A turbojet stands on an aluminium mount that rises through the rear deck of a research aircraft. We need a fairing round that mount, one a year for this side. It carries no engine load and must not touch the mount, which shakes and gets warm.

Datum: the aircraft's centreline, nose and chord plane. The mount is 16 mm thick, centred 237 mm left, from 1,940 to 2,030 aft. A steel heat shield lies on top of it with its underside at height 111, which is your ceiling. The deck falls from height 85 at 1,742 aft to 24 at 2,060.

M4 inserts sit in the deck 34 mm to either side of the mount's centre, at 1,815, 1,895, 1,975 and 2,055 aft. Fuel hose and leads come up through a 24 mm hole at 1,764 aft. Air flows past at up to 70 m/s.

Only air loads this piece. At 3 kPa on a side of roughly 240 by 60 mm that is about 43 N, shared by eight screws. Shape matters more than strength, so I print it in PA12, whose underside can follow the falling deck exactly.

The body is 46 mm wide. It starts almost level with the deck at 1,815 aft and climbs to height 108. That leaves 3 mm of air under the heat shield, which keeps the nylon off hot steel.

A slot 22 mm wide and 102 long lets the mount through, with 3 mm free at each side and 6 mm at each end. Round it the body is hollow, with 7 mm side walls and a 5 mm roof; the low toe is solid.

The 4 mm flange takes the screws and runs forward past the toe, so that the hole for hose and leads passes through it.

The model, in build123d:

```python
"""Left pylon."""

import math
from functools import cache
from build123d import *

TOP, BELLY = FACES = 1, -1
AFT = (0, 1, 0)
CLEAR = {3: 3.4, 4: 4.5, 5: 5.5, 6: 6.6, 8: 8.4, 12: 12.5}


def corners(x0, x1, y0, y1, radius):
    return [(x0, y0, radius), (x1, y0, radius), (x1, y1, radius), (x0, y1, radius)]


SWEEP = 32
CHORD = 610
TAN, COS, SIN = (f(math.radians(SWEEP)) for f in (math.tan, math.cos, math.sin))
APEX_Y = 210  # where the leading edges would meet
JOINT_X = 485
KINK_X = 1260
WING_Z = 62
KINK_Y = APEX_Y + TAN * KINK_X
EDGE_HALF = 1.5  # half the thickness of a trailing edge
BODY_LENGTH, TAIL_SWEEP, TAIL_ROUND = 2286, 22, 20
NOSE_SLOPE, NOSE_ROUND, GLOVE_BLEND = 2.1, 160, 30
BODY_ROWS = {  # x, height, y of the crest, fullness ahead of it, hollowness behind it
    TOP: [(0, 188, 1050, 2.3, 1.7), (120, 184, 1060, 2.4, 1.8), (240, 167, 1080, 2.5, 2.0), (360, 141, 1105, 2.4, 2.2),
          (485, 122, 1130, 2.4, 2.5), (600, 114, 1150, 2.4, 2.7)],
    BELLY: [(0, 225, 940, 2.9, 1.5), (120, 220, 955, 2.9, 1.5), (240, 192, 1000, 2.4, 1.6), (360, 130, 1050, 2.2, 1.8),
            (485, 85, 1100, 2.4, 2.0), (600, 70, 1140, 2.4, 2.2)],
}
NORMAL_CHORD = CHORD * COS
SKIN_FRONT = 70
SKIN_REAR = 385
SKIN_REAR_H = 15.5
CREST_N = 195
CREST_H = {TOP: 32, BELLY: 27}
SKIN_R = {f: ((SKIN_REAR - CREST_N) ** 2 + (h - SKIN_REAR_H) ** 2) / (2 * (h - SKIN_REAR_H)) for f, h in CREST_H.items()}
ENGINE_X = 237
ENGINE_Z = 202
CRADLE_DROP = 90
MOUNT_T = 16
MOUNT_Y = (1940, 2030)
SHIELD_T = 1
SHIELD_GAP = 3
MOUNT_SLOT = corners(ENGINE_X - MOUNT_T / 2 - SHIELD_GAP, ENGINE_X + MOUNT_T / 2 + SHIELD_GAP, MOUNT_Y[0] - 6, MOUNT_Y[1] + 6, 5)
PYLON_FLANGE = corners(ENGINE_X - 43, ENGINE_X + 43, 1742, 2085, 24)
PYLON_Y, PYLON_W = (1815, 1905, 2060), 46  # toe, top front, rear
PYLON_SCREWS = [(ENGINE_X + x, y) for x in (-34, 34) for y in (1815, 1895, 1975, 2055)]
LEAD_HOLE_Y, LEAD_HOLE_D = 1764, 24


def blend(rows, x):
    """The values of a table at x, on a smooth curve through its rows."""
    k = max([0, *(i for i in range(len(rows) - 1) if rows[i][0] <= x)])
    a, b, c, d = rows[max(k - 1, 0)], rows[k], rows[k + 1], rows[min(k + 2, len(rows) - 1)]
    step = c[0] - b[0]
    t = (x - b[0]) / step
    return [(1 + 2 * t) * (1 - t) ** 2 * b[i] + t * t * (3 - 2 * t) * c[i]
            + step * t * (1 - t) * ((1 - t) * (c[i] - a[i]) / (c[0] - a[0]) - t * (d[i] - b[i]) / (d[0] - b[0])) for i in range(1, len(b))]


def body_edges(x):
    """Leading and trailing edge of the centrebody: the forebody runs into the wing's glove."""
    forebody, glove = math.hypot(NOSE_SLOPE * x, NOSE_ROUND) - NOSE_ROUND, APEX_Y + TAN * math.hypot(x, TAIL_ROUND)
    tail = BODY_LENGTH - math.tan(math.radians(TAIL_SWEEP)) * (math.hypot(x, TAIL_ROUND) - TAIL_ROUND)
    return (forebody + glove - math.hypot(forebody - glove, GLOVE_BLEND)) / 2, tail


def body_zone(x, s, face):
    """y and z of the centrebody at the fraction s of its chord."""
    front, rear = body_edges(x)
    rows = BODY_ROWS[face]
    height, crest, full, hollow = blend([(-rows[1][0], *rows[1][1:]), *rows], abs(x))
    y = front + s * (rear - front)
    if y < crest:
        return y, face * height * math.sqrt(max(1 - ((crest - y) / (crest - front)) ** full, 0))
    v = (y - crest) / (rear - crest)
    return y, face * (height * (1 - hollow * v ** 2 + (hollow - 1) * v ** 3) + EDGE_HALF * v ** 2)


def aerofoil(n, face):
    """Height of the outer wing's section: a round nose, the arc of the skin, and a wedge."""
    radius = SKIN_R[face]
    if n > SKIN_REAR:
        return SKIN_REAR_H + (EDGE_HALF - SKIN_REAR_H) * (n - SKIN_REAR) / (NORMAL_CHORD - SKIN_REAR)
    if n >= SKIN_FRONT:
        return CREST_H[face] - radius + math.sqrt(radius ** 2 - (n - CREST_N) ** 2)
    height, rise, k = aerofoil(SKIN_FRONT, face), SKIN_FRONT * (CREST_N - SKIN_FRONT) / radius, max(n, 0) / SKIN_FRONT
    return 2 * (height - rise) * math.sqrt(k) + (2 * rise - height) * k


def panel_zone(x, s, face):
    """y and z of the inner wing, ruled from the body's side to the kink."""
    k = (abs(x) - JOINT_X) / (KINK_X - JOINT_X)
    root, kink = body_zone(JOINT_X, s, face), (KINK_Y + s * CHORD, WING_Z + face * aerofoil(s * NORMAL_CHORD, face))
    return tuple(a + k * (b - a) for a, b in zip(root, kink))


def skin(x, y, face, zone=None):
    """z of the skin over a point of the plan, and its outward normal."""
    zone = zone or (body_zone if abs(x) <= JOINT_X else panel_zone)

    def height(x, y):
        front, rear = zone(x, 0, face)[0], zone(x, 1, face)[0]
        return zone(x, (y - front) / (rear - front), face)[1]

    normal = Vector(height(x - 0.5, y) - height(x + 0.5, y), height(x, y - 0.5) - height(x, y + 0.5), 1)
    return height(x, y), normal.normalized() * face


def skin_z(x, y, face, depth=0, zone=None):
    z, normal = skin(x, y, face, zone)
    return z - depth / normal.Z


def seat(point, axis, across=None):
    return Location(Plane(origin=point, z_dir=axis, x_dir=across))


def on_skin(x, y, face, depth=0):
    z, normal = skin(x, y, face)
    return seat(Vector(x, y, z) - normal * depth, normal, Vector(AFT).cross(normal))


def curve(points):
    return Edge.make_spline([Vector(p) for p in points], parameters=list(range(len(points))))


def layer(x0, x1, y0, y1, face, outer, inner, zone=None):
    """What lies between two depths under the skin, over a rectangle of the plan."""
    sections = []
    for x in steps(x0, x1, max(round((x1 - x0) / 14), 3)):
        high, low = ([(x, y, skin_z(x, y, face, depth, zone)) for y in steps(y0, y1, max(round((y1 - y0) / 45), 6))]
                     for depth in (outer, inner))
        sections.append(Wire([curve(high), Edge.make_line(high[-1], low[-1]), curve(low[::-1]), Edge.make_line(low[0], high[0])]))
    return Solid.make_loft(sections)


def patch(outline, face, outer, inner):
    """The same, over any outline."""
    box = outline.bounding_box()
    with BuildPart() as part:
        add(layer(box.min.X - 4, box.max.X + 4, box.min.Y - 4, box.max.Y + 4, face, outer, inner))
        extrude(outline, amount=400, both=True, mode=Mode.INTERSECT)
    return part.part


def steps(start, end, count):
    return [start + (end - start) * k / count for k in range(count + 1)]


def rounded(points, grow=0):
    """A polygon through (x, y) or (x, y, radius)."""
    with BuildSketch() as sketch:
        Polygon(*[p[:2] for p in points], align=None)
        for x, y, radius in (p for p in points if len(p) > 2):
            fillet(sketch.vertices().sort_by_distance((x, y))[0], radius)
        if grow:
            offset(amount=grow)
    return sketch.sketch


def bores(places, diameter, depth, above=0):
    """Holes that go in at each place, against its z."""
    return [place * Solid.make_cylinder(diameter / 2, depth + above, Plane.XY.offset(-depth)) for place in places]


MOUNT_TOP = ENGINE_Z - CRADLE_DROP - SHIELD_T
PYLON_TOP = MOUNT_TOP - SHIELD_GAP


@cache
def make_left_pylon():
    """A fairing round the engine mount, which it does not touch."""
    toe, front, rear = PYLON_Y
    side = [(toe, 0), (rear, 0), (rear, PYLON_TOP, 10), (front, PYLON_TOP, 30), (toe, PYLON_TOP - 32, 10)]
    with BuildPart() as part:
        extrude(rounded(corners(ENGINE_X - PYLON_W / 2, ENGINE_X + PYLON_W / 2, toe + 1, rear - 1, 16)), amount=ENGINE_Z)
        extrude(Plane.YZ * rounded(side), amount=JOINT_X, mode=Mode.INTERSECT)
        add(layer(ENGINE_X - 40, ENGINE_X + 40, toe - 10, rear + 10, TOP, -2, 100), mode=Mode.SUBTRACT)
        add(patch(rounded(PYLON_FLANGE), TOP, -4, -0.05))
        extrude(rounded(corners(ENGINE_X - 16, ENGINE_X + 16, front, rear - 12, 10)), amount=PYLON_TOP - 5, mode=Mode.SUBTRACT)
        add(bores([on_skin(*p, TOP) for p in PYLON_SCREWS], CLEAR[4], 1, 6), mode=Mode.SUBTRACT)
        extrude(rounded(MOUNT_SLOT), amount=ENGINE_Z, mode=Mode.SUBTRACT)
        add(bores([Pos(ENGINE_X, LEAD_HOLE_Y, PYLON_TOP)], LEAD_HOLE_D, PYLON_TOP), mode=Mode.SUBTRACT)
    return part.part


result = make_left_pylon()
```
